- Covers a vent in a mower's hood: cooling air for the engine must pass, while twigs, stones and anything else thicker than 10 mm stay out.
- The hood is 2 mm steel, curved fore and aft, with an inside radius of 778 mm. The part lies against that inside.
- The opening has four corners. Laid flat, in mm across and rearward from its own datum, they are (0, 0), (16, 72), (223, 138) and (168, 63).
- At least half the covered field should be open.
- Loads: a leaning hand, engine vibration.
- Rain, dust and warm air.
- One per machine, 300 a year.

Air and guarding pull against each other, so the hole pattern comes first. Round 7.5 mm holes stop anything of 10 mm. On a 9.5 mm triangular pitch they leave 2 mm bridges and open 0.907 x (7.5 / 9.5)² = 57 % of the field.

The sheet is 1 mm DC01. The laser cuts outline and holes together, which suits an odd four-cornered shape at 300 a year better than a punching die. It is then rolled to the hood's curve, so it lies close to the skin all round.

The outline overlaps the opening by 9 mm for welding. Holes are placed only where their centres fall inside the opening, which keeps at least 5 mm of solid rim. The mesh is coated together with the hood.

The model, in build123d:

```python
"""Left rear mesh, drawn in its place on the mower: x runs from the machine's middle to its left, y to the rear, z up from the ground. The opening's corner (0, 0) lies at x = 226, y = -321."""

import math
from build123d import *

LEFT = 1
HALF = 540  # half the width over the side walls
PLATE = 4
SHEET = 2
INNER = HALF - PLATE
TOP = 695
HOOD_R, HOOD_Y = 780, -110
HOOD_Z = TOP - HOOD_R
VENTS = {  # corners (x, y) of the left vents
    "rear": [(449, -185), (242, -251), (226, -321), (394, -260)],
    "middle": [(331, -353), (207, -393), (195, -451), (296, -415)],
    "front": [(255, -496), (177, -522), (166, -564), (235, -542)],
}
MESH_T, MESH_LAP, MESH_HOLE, MESH_PITCH = 1, 9, 7.5, 9.5


def polar(radius, degrees):
    return radius * math.cos(math.radians(degrees)), radius * math.sin(math.radians(degrees))


def outline(corners):
    """A polygon; a corner (u, v, radius) is rounded."""
    with BuildSketch() as flat:
        Polygon(*[c[:2] for c in corners], align=None)
        for u, v, *radius in corners:
            if radius and radius[0]:
                fillet(flat.vertices().sort_by_distance((u, v, 0))[0], radius[0])
    return flat.sketch


def holes(spots, diameter):
    """Cuts round holes in the open sketch."""
    with Locations(*spots):
        Circle(diameter / 2, mode=Mode.SUBTRACT)


def on_hood(radius, angle):
    """(y, z) at that radius from the hood's axis, so many degrees forward of upright."""
    up, forward = polar(radius, angle)
    return HOOD_Y - forward, HOOD_Z + up


def vent(name, side):
    """A vent's plane, which touches the hood, and its corners there."""
    angles = [math.asin((HOOD_Y - y) / HOOD_R) for x, y in VENTS[name]]
    middle = (min(angles) + max(angles)) / 2
    plane = Plane(origin=(0, *on_hood(HOOD_R, math.degrees(middle))), x_dir=(1, 0, 0), z_dir=(0, -math.sin(middle), math.cos(middle)))
    return plane, [(side * x, HOOD_R * math.sin(middle - a)) for (x, y), a in zip(VENTS[name], angles)]


name = "rear"
side = LEFT

plane, corners = vent(name, side)
opening = outline(corners)
(u0, u1), (v0, v1) = [(min(c[k] for c in corners), max(c[k] for c in corners)) for k in (0, 1)]
rise = MESH_PITCH * math.sin(math.radians(60))
grid = [((u0 + u1) / 2 + side * (i + j % 2 / 2) * MESH_PITCH, (v0 + v1) / 2 + j * rise) for i in range(-14, 15) for j in range(-9, 10)]
with BuildPart() as mesh:
    with BuildSketch(plane):
        add(opening)
        offset(amount=MESH_LAP)
        holes([spot for spot in grid if opening.face().is_inside(spot)], MESH_HOLE)
    extrude(amount=-12)
    with BuildSketch(Plane.YZ):
        with Locations((HOOD_Y, HOOD_Z)):
            Circle(HOOD_R - SHEET)
            Circle(HOOD_R - SHEET - MESH_T, mode=Mode.SUBTRACT)
    extrude(amount=INNER, both=True, mode=Mode.INTERSECT)

result = mesh.part
```
